A wheeled machine base needs a mount under each of two corners for a levelling foot and a swivel castor.

Positions are from the frame's outer corner, along the long side, then inward from it.
- The frame above is square tube 100 mm wide along both edges. The mount is welded to its flat underside.
- Foot: a threaded round boss, Ø32, at 70, 50. It is welded in and carries up to 1.8 kN.
- Castor: top plate 100 × 85 × 3 mm, centred at 190, 95. Four M8 × 12 screws on 80 × 60 mm, the 80 along the long side. It carries 1.2 kN.
- The screws must not meet the tube above.
- The two corners are mirror images.
- Wet floors and knocks from pallet trucks.
- 300 a year.

Foot and castor share one flat plate, 250 × 150 × 10 mm, so their spacing is set by cutting and not by the welder. It is laser-cut from S235, which welds to the frame, then drilled and tapped in a jig.

The 10 mm thickness comes from the M8 threads. A 12 mm screw through the 3 mm castor plate enters 9 mm, so it holds by more than its own diameter and stops short of the tube.

The frame tube is 100 mm wide, but the inner castor screws lie 125 mm in. The plate therefore overhangs the tube by 50 mm. Even the castor's whole load on that overhang, 1.2 kN at 25 mm, gives only about 18 MPa over a 100 mm width.

The boss hole is 32.2 mm, enough to drop the boss in and weld round it. All holes go right through, so the same piece turned over fits the mirrored corner.

The model, in FreeCAD:

```python
"""End pad, drawn about its middle with its underside on z = 0; the frame's outer corner is at x = 125, y = 75.

The places of foot and castor below are measured from the frame's far end and from its centre line.
"""

import FreeCAD as App
import Part
from FreeCAD import Vector

DECK_L = 1505
DECK_W = 650
TUBE = 100
TUBE_R = 5
PAD_T = 10
END_PAD = (250, 150)
FOOT_END_X = 1435
FOOT_BOSS = (32, 20)  # carries the foot's thread
END_CASTOR = (1315, 230)
CASTOR_HOLES = (80, 60)
RAIL_Y = (DECK_W - TUBE) / 2


def corners(size, at=(0, 0)):
    return [(at[0] + x, at[1] + y) for x in (-size[0] / 2, size[0] / 2) for y in (-size[1] / 2, size[1] / 2)]


def plate(size, t, holes=(), r=2):
    """A flat plate on z = 0 with through holes (x, y, d)."""
    flat = Part.makeBox(size[0], size[1], t, Vector(-size[0] / 2, -size[1] / 2, 0))
    upright = [e for e in flat.Edges if e.BoundBox.ZLength > t / 2]
    flat = flat.makeFillet(r, upright)
    return flat.cut([Part.makeCylinder(d / 2, t + 2, Vector(x, y, -1)) for x, y, d in holes])


END_PAD_AT = (DECK_L - END_PAD[0] / 2, (DECK_W - END_PAD[1]) / 2)
size = END_PAD
at = END_PAD_AT
foot = (FOOT_END_X, RAIL_Y)
castor = END_CASTOR
holes = CASTOR_HOLES

result = plate(size, PAD_T, [(foot[0] - at[0], foot[1] - at[1], FOOT_BOSS[0] + 0.2)] + [(x - at[0], y - at[1], 8) for x, y in corners(holes, at=castor)], TUBE_R)
Part.show(result)
```
